Ten of these a year, five per robotic hand: each anchors one digit in the palm. Datum: the knuckle pin's axis, x along it, z along the digit, palm side −y.

The palm offers a pocket 16.4 mm wide, open to the palm side, with its back wall at y = 8.2 and its floor at z = −8, then a slot 9.2 (x) by 16 (y) down to z = −17.5. A 2.2 mm tapping screw comes from the back at z = −12.5.

The digit's first bone has a fork 10.2 wide with eyes of 6 mm radius, and turns on a 2 x 14 mm pin that is held here. It bends 85 degrees toward −y and must stop when straight. A return spring on the pin has a 0.8 mm leg, 10 long, pointing into this part at x = 2.55, y = 4.5.

The tendon runs at y = −5.3 through a ceramic eyelet, 2.5 x 4. Its sheath ends in a 3.5 x 4 ferrule at y = −5. Tension reaches 115 N. Indoors.

The small slots and crossing holes suit powder printing in PA12, which is tough and needs no support. The fine holes are drilled or reamed afterwards.

The head is 15.8 mm square and rests on the pocket's floor. A 9 mm tang below it fills the slot and takes the screw.

Two outer cheeks, 10.7 mm apart and 2.55 mm thick, hold the pin in 1.95 mm holes. The 14 mm pin reaches 1.65 mm into each, so at 115 N a cheek sees 57.5 / (1.95 × 1.65) = 18 MPa.

Behind the pin a flat shoulder stops the digit straight. On the palm side the block is cut away 48 degrees below square, more than its half of the 85 degree bend.

The eyelet's seat is 2.55 mm, placed so that its mouth is flush with that cut and the line touches no nylon. The ferrule sits 4 mm deep in the tang's end. The sheath's push and the tendon's pull thus meet in the block, not in the screw.

CAD program (build123d, mm):

```python
"""Knuckle block."""

import math
from build123d import *

SMALL_PILOT = 1.8
PUSH = 0.2
FERRULE = (3.5, 4)
BONE_W = (15.8, 14.8, 14.2)
KNUCKLE_JOINT = dict(r=6, slot=6.2, fork=10.2, line=5.3, wire=0.8, coil=9, preload=80)  # eye radius, spring slot, inner fork, tendon's way from the pin, spring
PIN_HOLE = 1.95
EYE_D = 2.08
JOINT_PLAY = 0.25
NOTCH = 42
LINE_HOLE = 1.6
SPRING_TURNS, SPRING_LEG = 6, 10
LEG_HOLE, LEG_HOLE_SHIFT = 1.4, 0.2  # drilled for a spring's leg, which lies against its back
EYELET_D = 2.5
EYELET_L = 4
EYELET_SEAT = 2.55
WAY_END = 14
BLOCK_Z = -8
TANG_Z = -17
TANG_W = 9
TANG_SCREW_Z = -12.5
TANG_LINE = 5
ADD = Mode.ADD
CUT = Mode.SUBTRACT
UPRIGHT = (Align.CENTER, Align.CENTER, Align.MIN)
X, Y, Z = Vector(1, 0, 0), Vector(0, 1, 0), Vector(0, 0, 1)


def rod(at, along, d, length, mode=ADD):
    with Locations(Plane(at, z_dir=along)):
        Cylinder(d / 2, length, align=UPRIGHT, mode=mode)


def bore(at, along, d, depth, lead=0.0):
    """A round hole, with a lead-in or countersink of that width."""
    rod(at, along, d, depth, CUT)
    if lead:
        with Locations(Plane(at, z_dir=along)):
            Cone(d / 2 + lead, d / 2, lead, align=UPRIGHT, mode=CUT)


def drilled(at, along, d, depth):
    """A blind hole that ends in the drill's point."""
    rod(at, along, d, depth, CUT)
    with Locations(Plane(Vector(at) + Vector(along) * depth, z_dir=along)):
        Cone(d / 2, 0, 0.3 * d, align=UPRIGHT, mode=CUT)


def slab(x, y, z, mode=ADD):
    with Locations((sum(x) / 2, sum(y) / 2, sum(z) / 2)):
        Box(abs(x[1] - x[0]), abs(y[1] - y[0]), abs(z[1] - z[0]), mode=mode)


def both(half):
    return -half, half


def spring_leg_x(joint):
    return SPRING_TURNS * (joint["wire"] + 0.05) / 2


def leg_hole_at(joint, out):
    return out * (spring_leg_x(joint) - LEG_HOLE_SHIFT), joint["coil"] / 2 - LEG_HOLE_SHIFT


def eyelet_z(joint):
    """How far from the pin an eyelet's mouth lies: its rim is flush with the notch, so that the line touches no nylon."""
    return (joint["line"] + EYELET_D / 2) / math.tan(math.radians(NOTCH))


def hinge_end(joint, z, out):
    """One half of a finger joint at z. out = 1: the far end, with the outer cheeks; -1: the root, with the inner fork."""
    r, far = joint["r"], 20
    slope = far * math.tan(math.radians(90 - NOTCH))
    with BuildSketch(Plane.YZ) as waste:  # the notch that lets it bend; the shoulder behind the pin stops it straight
        Polygon((0, z), (far, z), (far, z + out * far), (-far, z + out * far), (-far, z - out * slope), align=None)
        with Locations((0, z)):
            Circle(r, mode=CUT)
    extrude(waste.sketch, 12, both=True, mode=CUT)
    if out > 0:
        half = joint["fork"] / 2 + JOINT_PLAY
        bore((-half, 0, z), X, 2 * (r + JOINT_PLAY), 2 * half)
    else:
        bore((-joint["slot"] / 2, 0, z), X, 2 * (r + JOINT_PLAY), joint["slot"])
        for side in (-1, 1):
            bore((side * joint["fork"] / 2, 0, z), side * X, 2 * (r + JOINT_PLAY), 8)
    bore((-12, 0, z), X, PIN_HOLE if out > 0 else EYE_D, 24)
    drilled((*leg_hole_at(joint, out), z), -out * Z, LEG_HOLE, SPRING_LEG + 1)
    drilled((0, -joint["line"], z), -out * Z, EYELET_SEAT, eyelet_z(joint) + EYELET_L)
    bore((0, -joint["line"], z), -out * Z, LINE_HOLE, WAY_END + 1)


half = BONE_W[0] / 2
with BuildPart() as part:
    with BuildSketch(Plane.XY.offset(BLOCK_Z)):
        RectangleRounded(2 * half, 2 * half, 2)
    extrude(amount=KNUCKLE_JOINT["r"] + 1 - BLOCK_Z)
    slab(both(TANG_W / 2), both(half), (TANG_Z, BLOCK_Z))
    chamfer(part.faces().sort_by(Axis.Z)[0].edges(), 0.5)
    hinge_end(KNUCKLE_JOINT, 0, 1)
    bore((0, -TANG_LINE, TANG_Z), Z, FERRULE[0] + 2 * PUSH, FERRULE[1])
    bore((0, half, TANG_SCREW_Z), -Y, SMALL_PILOT, 10)

result = part.part
```
